At each end of a robot's knee shaft something must pull the thigh's cheek against the bearings. That makes twelve a robot, 240 a year.

Take the shaft's axis and the floor of the cheek's outer recess as datum. The recess is 21 mm across and 2.5 deep, with a 12 mm hole through its floor. The shaft's end lies 0.4 mm below the floor and has an M4 thread on its axis. One M4 countersunk screw, tightened to 2 N m, pulls with about 2.5 kN. That force has to go into the recess floor, never into the shaft's end.

The knee swings all day in dry rooms and brushes past furniture, so no screw head should stand out.

The job is a stiff washer that bridges a 12 mm hole under 2.5 kN. Turned from 7075 bar and black anodised, it is a part of a few minutes.

I make it 20.7 mm across, so that it drops into the recess with 0.15 mm all round. The flat underside bears on the floor outside the hole, about 200 mm² or 12 MPa, and stays 0.4 mm clear of the shaft.

The thickness follows from the screw. An M4 countersink is 2.2 mm deep, and 3 mm leaves 0.8 mm of straight hole below it. Shear round the 12 mm hole is then 2,500/(π × 12 × 3) = 22 MPa. The cap stands 0.5 mm proud of the cheek, with a 0.4 mm chamfer on its rim and the screw head flush. Four 2.5 mm holes on a 7.3 mm radius go through it, drilled in a jig.

The model, in CadQuery:

```python
"""Knee cap."""

import cadquery as cq

CLEAR = {3: 3.4, 4: 4.5}
SINK = {3: 6.72, 4: 8.96}  # ISO 10642 heads
LEAD_IN = 0.4
CAP_OD = 21
CAP_T = 3
CAP_HOLE_R = 7.3
CAP_HOLE_D = 2.5

cap = (
    cq.Workplane("XY")
    .circle((CAP_OD - 0.3) / 2)
    .extrude(CAP_T)
    .faces(">Z")
    .edges()
    .chamfer(LEAD_IN)
    .faces(">Z")
    .workplane(origin=(0, 0, CAP_T))
    .cskHole(CLEAR[4], SINK[4], 90)
    .faces(">Z")
    .workplane(origin=(0, 0, CAP_T))
    .polarArray(CAP_HOLE_R, 0, 360, 4)
    .hole(CAP_HOLE_D)
)

result = cap
```
